- Job: the low lengthwise member of a cycle trainer's welded steel frame. It joins the cross tube at the far end to the foot at the patient's end.
- Datum: the floor point under the leg axle. "Ahead" is toward the patient.
- Cross tube: 102 mm diameter, axis 304 mm behind and 57.5 mm up.
- Front tube: 45 x 25 mm outside, axis 43 mm up. It slides in from the front, ends 55 mm ahead of the datum, and is held by M6 cross bolts 145 and 80 mm ahead.
- A 5 mm upright plate and a 20 x 30 mm strut are welded on top, 58 mm up. The plate starts 165 mm ahead; the strut stands 42 mm ahead.
- Load: about 750 N upward at the front feet, 385 mm ahead.
- Indoors, wiped down. 200 a year.

The front tube has to slide inside, so this is a box tube: 50 x 30 x 2 mm leaves 46 x 26 mm inside, 1 mm more than the front tube each way. Its top then lies at the 58 mm that the plate and strut need. Ordinary welded tube has a bead inside that can stand 1 mm high or more, and it would stop the front tube: order this tube with the inside bead removed.

At the front tube's inner end the load gives 750 N × 330 mm = 248 N m. That is about 85 MPa in this tube alone, before the welded plate helps. The bending grows toward the cross tube, whose face is 253 mm behind: 750 N × 638 mm = 479 N m there, or about 165 MPa if this tube took it all. S235 yields at 235 MPa, so it carries even that, and it welds easily.

The tube is sawn and runs from 165 mm ahead to 262 mm behind. Its far end is coped to the 102 mm cross tube, so that the weld follows a close joint. Two 6.6 mm holes go straight through at mid-height, where bending stress is lowest. They are drilled in a jig to match the front tube. Powder coating follows welding.

The model, in CadQuery:

```python
"""Spine, drawn along z, which points away from the patient; y is up. The origin is on the tube's axis, 43 mm above the datum."""

import cadquery as cq

WALL = 2
STAB_D = 102
STAB = (304, 57.5)  # axis of the cross tube: behind the datum, and above the floor
SPINE_W, SPINE_H, SPINE_R, SPINE_Z, SPINE_FRONT = 50, 30, 4, 43, -165
REAR_BOLTS = (-145, -80)

SPINE_END = STAB[0] - 42  # the far end, before it is coped
SPINE_HOLES = [(0, z) for z in REAR_BOLTS]
SPINE_COPE = (STAB[1] - SPINE_Z, STAB[0])

cope = cq.Workplane("YZ").moveTo(*SPINE_COPE).circle(STAB_D / 2).extrude(SPINE_W, both=True)
bolts = cq.Workplane("YZ").pushPoints(SPINE_HOLES).circle(6.6 / 2).extrude(SPINE_W, both=True)

spine = (
    cq.Workplane("XY", origin=(0, 0, SPINE_FRONT))
    .rect(SPINE_W, SPINE_H)
    .extrude(SPINE_END - SPINE_FRONT)
    .edges("|Z")
    .fillet(SPINE_R)
    .faces("<Z or >Z")
    .shell(-WALL)
    .cut(cope)
    .cut(bolts)
)

result = spine
```
